A floating pool skimmer shows that it is running by a lit line in the middle of its solar deck, and this cover spreads and protects that light. Take the deck's crowned surface as datum: radius 3,400 mm along the craft, with its highest point 44 mm aft of the cover's middle. The cover stands on a recess floor 6.3 mm below the datum and passes through a slot in the solar panel, 14.6 x 166.6 mm with 5.3 mm corners; the panel's top is 3.5 mm below the datum. The panel is an FR4 laminate 2 mm thick, held to the ASA deck by an elastic bond, and its middle lies 47 mm aft of the cover's. Under it lies a sealed LED bar, 8 mm wide, 152 mm long and 2.5 mm high, on the same floor. Nothing may rise above the datum. It sees full sun, chlorinated splashes and 65 °C, and 20,000 are needed a year.

The cover must pass light and take knocks at 65 °C. White translucent polycarbonate does both and moulds well, so I make it as one injection-moulded trough, open below. It must be a UV-stabilised grade, as plain polycarbonate yellows and turns brittle in full sun.

Its plan is 14 x 165 mm with 5 mm corners, less a little for 1° of draft. That leaves about 0.4 mm to the panel's slot along the sides, and 0.84 mm at the fore end, by the panel's lower edge. There the panel needs more room to move on its bond without touching. The ASA deck grows by about 80 millionths per kelvin more than the panel, and the cover's fore end lies 47 + 82.5 = 129.5 mm from the panel's middle, so from 20 to 65 °C it shifts by 129.5 x 45 x 0.00008 = 0.47 mm against the slot. That leaves 0.84 - 0.47 = 0.37 mm there when hot. A cover 166 mm long would start with only 0.34 mm, and would touch. The top follows the deck's crown exactly and stands 3.5 mm above the panel. Its edges are rounded by 1 mm.

Walls and roof are 2 mm. Inside, that leaves about 10 mm of width for the 8 mm LED bar and 4.3 mm of height, so there is 1.8 mm of air over the bar. The foot is cut to the curve of the recess floor, which gives the glue an even line. It ends 6.1 mm below the datum, so the cover, pressed in until its top is level with the datum, keeps 0.2 mm under it for the glue. If the foot reached right down to the floor, that glue would lift the top 0.2 mm above the datum.

The part in CadQuery (millimetres):

```python
"""Light strip. x to port, y aft, z up from the craft's keels: the datum's highest point is at y = 50, z = 163, and the cover's middle at y = 6."""

import math
import cadquery as cq

THIN = 2
DRAFT = 1
CROWN_R, CROWN_Y, CROWN_Z = 3400, 50, 163
DECK_EDGE = [(-231, 157, 0), (-150, 156, 1.5), (-50, 150, 4.5), (50, 139, 5), (150, 119, 4.5), (230, 97, 2.5), (286, 79, 0.5)]  # y, half width, fall toward the edge
DECK_BOW, DECK_STERN = DECK_EDGE[0][0], 308
PANEL_SUNK = 3.5
PANEL_T, PANEL_GAP = 2, 0.8  # the panel, and the air under it
RECESS = PANEL_SUNK + PANEL_T + PANEL_GAP
STRIP_Y, STRIP_L, STRIP_W, STRIP_H, STRIP_R = 6, 165, 14, 3.5, 5  # its length leaves the panel room to move on its bond
GLUE = 0.2  # under the foot


def between(rows, at):
    """The row at that place, on curves through the rows that never overshoot them."""
    rates = [[(v - u) / (b[0] - a[0]) for u, v in zip(a, b)] for a, b in zip(rows, rows[1:])]
    ways = [rates[0], *([2 * p * q / (p + q) if p * q > 0 else 0 for p, q in zip(a, b)] for a, b in zip(rates, rates[1:])), rates[-1]]
    k = max([0] + [i for i, row in enumerate(rows[:-1]) if row[0] <= at])
    h = rows[k + 1][0] - rows[k][0]
    t = (at - rows[k][0]) / h
    return [(1 + 2 * t) * (1 - t) ** 2 * a + t * (1 - t) ** 2 * h * p + t * t * (3 - 2 * t) * b + t * t * (t - 1) * h * q for a, b, p, q in zip(rows[k], rows[k + 1], ways[k], ways[k + 1])]


def steps(first, last, count):
    return [first + (last - first) * k / (count - 1) for k in range(count)]


def lines(*points):
    return [cq.Edge.makeLine(a, b) for a, b in zip(points, points[1:])]


def crown_z(y, down=0):
    return CROWN_Z - CROWN_R + math.sqrt((CROWN_R - down) ** 2 - (y - CROWN_Y) ** 2)


def under_crown(down=0):
    """All that lies under the deck's crown, lowered by down; across the deck it falls by the fourth power."""
    sections = []
    for y in steps(DECK_BOW - 20, DECK_STERN + 20, 9):
        _, half, fall = between(DECK_EDGE, min(max(y, DECK_BOW), DECK_EDGE[-1][0]))
        top = [cq.Vector(k * 0.6 * half, y, crown_z(y, down) - (-1) ** k * fall * 1.2 ** 4) for k in range(-2, 3)]
        sections.append(cq.Wire.assembleEdges([cq.Edge.makeBezier(top), *lines(top[-1], cq.Vector(top[-1].x, y, 100), cq.Vector(top[0].x, y, 100), top[0])]))
    return cq.Solid.makeLoft(sections)


def strip_plan(grow=0, draft=DRAFT):
    outline = cq.Sketch().rect(STRIP_W + 2 * grow, STRIP_L + 2 * grow).vertices().fillet(STRIP_R + grow).reset()
    return (
        cq.Workplane("XY", origin=(0, STRIP_Y, CROWN_Z - RECESS - 4))
        .placeSketch(outline)
        .extrude(14, taper=draft)
    )


def strip_body(wall=0):
    return strip_plan(-wall).intersect(cq.Workplane(obj=under_crown(PANEL_SUNK - STRIP_H + wall)))


result = (
    strip_body()
    .faces(">Z").edges().fillet(1)
    .cut(strip_body(THIN))
    .cut(cq.Workplane(obj=under_crown(RECESS - GLUE)))
)
```
